- Skeleton of a robot's left hand: carries five finger and thumb drives from the wrist. 200 a year.
- Datum: wrist axis along X; palm toward −X; fingers toward −Z.
- Wrist module: output face at x = −19, 10 mm pilot, four M3 on an 18 mm circle. Its case, 40 mm across, reaches from there to x = 19. A sheet cover stands in front of the flange, at x = −24.5; the hand swings behind it.
- Drives: 12 mm (X) × 10 mm, reaching 44 mm into the hand from the joint and 8.7 mm beyond it, centred on x = 0, each with one M2 cross thread 24 mm from its joint. Finger joints at (y, z) = (−30, −114), (−10, −117), (10, −114), (30, −107), drives pointing up. Thumb joint at (−33, −50), drive pointing inward, 20° up.
- Moving roots: keep 9 mm clear of finger joints, 16 mm of the thumb's.
- Palm pad: bonded at x = −9.5, centred at (−7, −88), 52 × 28 mm.
- Shells: M2 at (−10, −64), (18, −66) in front; (−20, −85), (20, −80), (−4, −56) behind. Controller: M2 at (7, −53), (25, −53).
- Load: a held object pulls with 31 N at z = −105, its centre up to 195 mm to one side along Y.

Five drives have to lie at set places and angles, so their seats are milled into one plate of 6061-T6 in one clamping.

The plate is 5 mm thick, from x = −9.5 to −4.5. Each drive lies in a bed 10.2 mm wide and 1.5 mm deep, which stops it turning about its single M2 screw. Below the beds 3.5 mm remains. The lower edge follows an arc of 110 mm radius and the thumb's side is cut out, so that the moving roots pass.

The wrist's face lies further toward the palm. A step 24 mm wide therefore joins the plate to a 5 mm flange with the pilot hole and four countersunk M3.

The neck is the weak place, because the thumb's bed crosses it. Taken as 3.5 mm thick over its whole 24 mm, 31 N at 71 mm gives 2.2 N m and 45 MPa in bending. The same 31 N at 195 mm to the side twists it with 6 N m, or about 70 MPa in shear. Together that is about 130 MPa, against a yield of 240 MPa.

CAD program (CadQuery, mm):

```python
"""Left hand frame. A flange on the wrist, and a plate with a bed for each of five drives; s = -1 is the right hand's."""

import math
import cadquery as cq

LEAD = 0.5
CLEARANCE = {2: 2.4, 2.5: 2.9, 3: 3.4, 4: 4.5, 5: 5.5, 6: 6.6}  # ISO 273 medium
TINY = {"length": 38, "out": (3, 18, 4), "pilot": 10}  # wrist module
TINY_FACE, TINY_PLATE = TINY["length"] / 2, 5
KNUCKLES = {"index": (-30, -114), "middle": (-10, -117), "ring": (10, -114), "little": (30, -107)}  # (y, z) in the left hand
KNUCKLE_ARC = (-12, 5, 110)  # frame and shells end on this circle
THUMB_BASE_R = 15
DRIVE_L = 44
DRIVE_HALF = (6, 5)
DRIVE_SCREW = 24
THUMB_AT = (-33, -50)
THUMB_TILT = 20
HAND_PLATE, HAND_NECK, HAND_EDGE = (-9.5, -4.5), (12, -29, -22), [(26, -42, 10), (36.5, -68, 20), (36.5, -120)]  # its two faces; half width, foot and top of the neck
PALM_SCREWS = [(-10, -64), (18, -66)]
BACK_SCREWS = [(-20, -85), (20, -80), (-4, -56)]
CONTROLLER_AT = (16, -53)
CONTROLLER_SCREWS = [(-9, 0), (9, 0)]


def side(x):
    """Sketch in (y, z); extrudes toward +X."""
    return cq.Workplane("YZ", origin=(x, 0, 0))


def under(x):
    """Sketch in (z, y); holes go toward +X."""
    return cq.Workplane("ZY", origin=(x, 0, 0))


def polar(r, angle):
    return r * math.cos(math.radians(angle)), r * math.sin(math.radians(angle))


def shifted(points, by):
    return [(u + by[0], v + by[1]) for u, v in points]


def both_sides(half):
    """Corners with their mirror images across the second axis."""
    return [*half, *((-p[0], *p[1:]) for p in half[::-1])]


def countersink(m):
    """Hole diameter, head diameter and angle."""
    return CLEARANCE[m], 2 * 1.12 * m, 90  # ISO 10642


def along_thumb(reach):
    """A point on the line from the thumb's root into the palm, as (y, z)."""
    return shifted([polar(reach, THUMB_TILT)], THUMB_AT)[0]


def drive_screw_points():
    return [(y, z + DRIVE_SCREW) for y, z in KNUCKLES.values()] + [along_thumb(DRIVE_SCREW)]


s = 1

(palm, back), (half, foot, top), bed = HAND_PLATE, HAND_NECK, DRIVE_HALF[1] + 0.1
thickness = back - palm

# Plate, with its corners rounded before the knuckle arc and the thumb's room are cut
corners = both_sides([(half, top), (half, foot - 5, 6.5), *HAND_EDGE])
plate = side(palm).polyline([c[:2] for c in corners]).close().extrude(thickness)
for corner in corners:
    if len(corner) > 2:
        y, z, r = corner
        plate = plate.edges(cq.selectors.NearestToPointSelector(((palm + back) / 2, y, z))).fillet(r)
plate = plate.intersect(side(palm).center(*KNUCKLE_ARC[:2]).circle(KNUCKLE_ARC[2]).extrude(thickness))
thumb_r = THUMB_BASE_R + 1
thumb_room = (
    side(palm)
    .pushPoints([along_thumb(-20)])
    .slot2D(40 + 2 * thumb_r, 2 * thumb_r, THUMB_TILT)
    .extrude(thickness)
)
plate = plate.cut(thumb_room)

# Neck and wrist flange
neck = side(-TINY_FACE).center(0, (foot + top) / 2).rect(2 * half, top - foot).extrude(TINY_FACE + palm)
flange_r = 14
tangent = math.degrees(math.atan2(top, half) + math.acos(flange_r / math.hypot(half, top)))
u, v = polar(flange_r, tangent)
flange = (
    side(-TINY_FACE - TINY_PLATE)
    .moveTo(u, v)
    .threePointArc((0, flange_r), (-u, v))
    .lineTo(-half, top)
    .lineTo(-half, foot)
    .lineTo(half, foot)
    .lineTo(half, top)
    .close()
    .extrude(TINY_PLATE)
)
frame = plate.union(neck).union(flange)

# Drive beds
drive_bed = (
    cq.Workplane("YZ")
    .box(2 * bed, DRIVE_L + 3.5, back + DRIVE_HALF[0], centered=(True, False, False))
    .edges("|X")
    .fillet(3.2)
)
for (y, z), turn in [*((knuckle, 0) for knuckle in KNUCKLES.values()), (THUMB_AT, THUMB_TILT - 90)]:
    frame = frame.cut(drive_bed.rotate((0, 0, 0), (1, 0, 0), turn).translate((-DRIVE_HALF[0], y, z)))

# Pilot bore and screws
screw, pcd, count = TINY["out"]
frame = (
    frame.copyWorkplane(side(-TINY_FACE))
    .pushPoints([(0, 0)])
    .cskHole(TINY["pilot"], TINY["pilot"] + 2 * LEAD, 90, depth=TINY_PLATE)
    .copyWorkplane(under(-TINY_FACE - TINY_PLATE))
    .polarArray(pcd / 2, 180 / count, 360, count)
    .cskHole(*countersink(screw), depth=TINY_PLATE)
    .copyWorkplane(under(palm))
    .pushPoints([(z, y) for y, z in drive_screw_points()])
    .cskHole(*countersink(2), depth=thickness)
    .copyWorkplane(side(back))
    .pushPoints(PALM_SCREWS + BACK_SCREWS + shifted(CONTROLLER_SCREWS, CONTROLLER_AT))
    .hole(2, thickness)
)
if s < 0:
    frame = frame.mirror("XZ")

result = frame
```
